We need the black front piece that closes a notch in a serving robot's round plinth and holds two obstacle sensors. Heights are from the floor; distances are from the robot's vertical axis.

- Notch: 106 mm wide, open at the bottom, top edge at 72 mm. The plinth's outside radius is 280 mm at its lower edge (12 mm high) and about 277 mm at the notch's top.
- Mounting plate: 5 mm thick, top at 27.8 mm, front edge at radius 272 mm. It has two 3.4 mm holes, 38 mm either side of centre and 263 mm forward.
- Sonar: 18 mm body with a 21 x 1.5 mm bezel, on the centreline at 58 mm, flush in front.
- Infrared sensor: 18 mm barrel, 32 mm to the robot's left at 58 mm, looking out through at least 14 mm.

Expect mop water and light kicks. 120 a year.

Two sensor seats, a curved front and screw bosses in one small piece would need a costly mould for 120 a year. I print it in PA12 powder, then smooth it and paint it black.

The front follows a 277 mm radius, close to flush with the plinth. At 104 mm wide, and with its top 71 mm above the floor, it leaves 1 mm to the notch at each side and above. Walls are 2.5 mm. The front skin runs down past the mounting plate to 13 mm above the floor and hides the plate's edge with a 2.5 mm gap.

The sonar gets an 18.5 mm bore and a 21.5 mm recess for its bezel. The infrared barrel slides in from behind and stops against a lip round a 14 mm window, which sets its depth. Two bosses stand on the plate, with 2.3 mm pilot holes 9 mm deep for thread-forming screws from below.

The part in build123d (millimetres):

```python
"""Plinth insert. The black front in the plinth's notch; it carries the low obstacle sensors."""

from build123d import *

UP = (Align.CENTER, Align.CENTER, Align.MIN)
SIDES = (1, -1)  # left, right
PILOT = 2.3
PLATE = 4.76
PLINTH_LOW = 12
PLINTH_R = 280
NOTCH_W, NOTCH_TOP, NOTCH_CORNER = 106, 72, 3.5
GLUE_GAP = 0.25
FLOOR_Z = 18
FLOOR_TOP = FLOOR_Z + PLATE
HOLDER_T = 5
HOLDER_TOP = FLOOR_TOP + HOLDER_T
INSERT_R, INSERT_BACK, INSERT_SCREWS, BARREL_D, BARREL_AT = 277, -258.5, (76, -263), 18, (32, 58)
LOW_SONAR_L, LOW_SONAR_BEZEL = 24, (21, 1.5)  # black, and flush with the insert


def facing(origin, normal):
    """A plane with a level x axis."""
    return Plane(origin, x_dir=Vector(0, 0, 1).cross(Vector(normal)).normalized(), z_dir=normal)


def bore(plane, d, depth):
    """The room of a hole along a plane's normal, reaching as far to either side."""
    return Solid.make_cylinder(d / 2, 2 * depth, plane.offset(-depth))


NOTCH_PLANE = facing((0, -PLINTH_R, 0), (0, -1, 0))


def notch_outline(gap=0):
    with BuildSketch() as outline:
        with Locations((0, NOTCH_TOP / 2)):
            RectangleRounded(NOTCH_W - 2 * gap, NOTCH_TOP - 2 * gap, NOTCH_CORNER - gap)
    return outline.sketch


INSERT_HOLES = [(s * INSERT_SCREWS[0] / 2, INSERT_SCREWS[1]) for s in SIDES]
BARREL_PLANE = facing((BARREL_AT[0], 3 - INSERT_R, BARREL_AT[1]), (0, -1, 0))
LOW_SONAR_SEAT = facing((0, LOW_SONAR_BEZEL[1] - INSERT_R, BARREL_AT[1]), (0, -1, 0))

low, top, width = PLINTH_LOW + 1, NOTCH_TOP - 1, NOTCH_W - 2
with BuildPart() as insert:
    with Locations((0, 0, low)):
        Cylinder(INSERT_R, top - low, align=UP)
    with BuildSketch(NOTCH_PLANE):
        add(notch_outline(1))
    extrude(amount=-PLINTH_R - INSERT_BACK, mode=Mode.INTERSECT)
    with BuildPart(mode=Mode.SUBTRACT):
        Cylinder(INSERT_R - 2.5, top - 2.5, align=UP)
        with Locations(*[(s * width / 2, INSERT_BACK, HOLDER_TOP) for s in SIDES]):
            Box(5, 60, top, align=UP, mode=Mode.SUBTRACT)
        with Locations(*[(x, y - 6, HOLDER_TOP) for x, y in INSERT_HOLES]):
            Box(9, 21, 12, align=UP, mode=Mode.SUBTRACT)
        add([bore(BARREL_PLANE, BARREL_D + 5, 20), bore(LOW_SONAR_SEAT, LOW_SONAR_BEZEL[0] + 3, 20)], mode=Mode.SUBTRACT)
    add([bore(LOW_SONAR_SEAT, BARREL_D + 2 * GLUE_GAP, LOW_SONAR_L), Solid.make_cylinder(LOW_SONAR_BEZEL[0] / 2 + GLUE_GAP, 5, LOW_SONAR_SEAT)], mode=Mode.SUBTRACT)
    add([bore(BARREL_PLANE, BARREL_D - 4, 10), Solid.make_cylinder(BARREL_D / 2 + GLUE_GAP, 20, BARREL_PLANE.offset(-22))], mode=Mode.SUBTRACT)
    with Locations(*[(x, y, HOLDER_TOP) for x, y in INSERT_HOLES]):
        Cylinder(PILOT / 2, 9, align=UP, mode=Mode.SUBTRACT)

result = insert.part
```
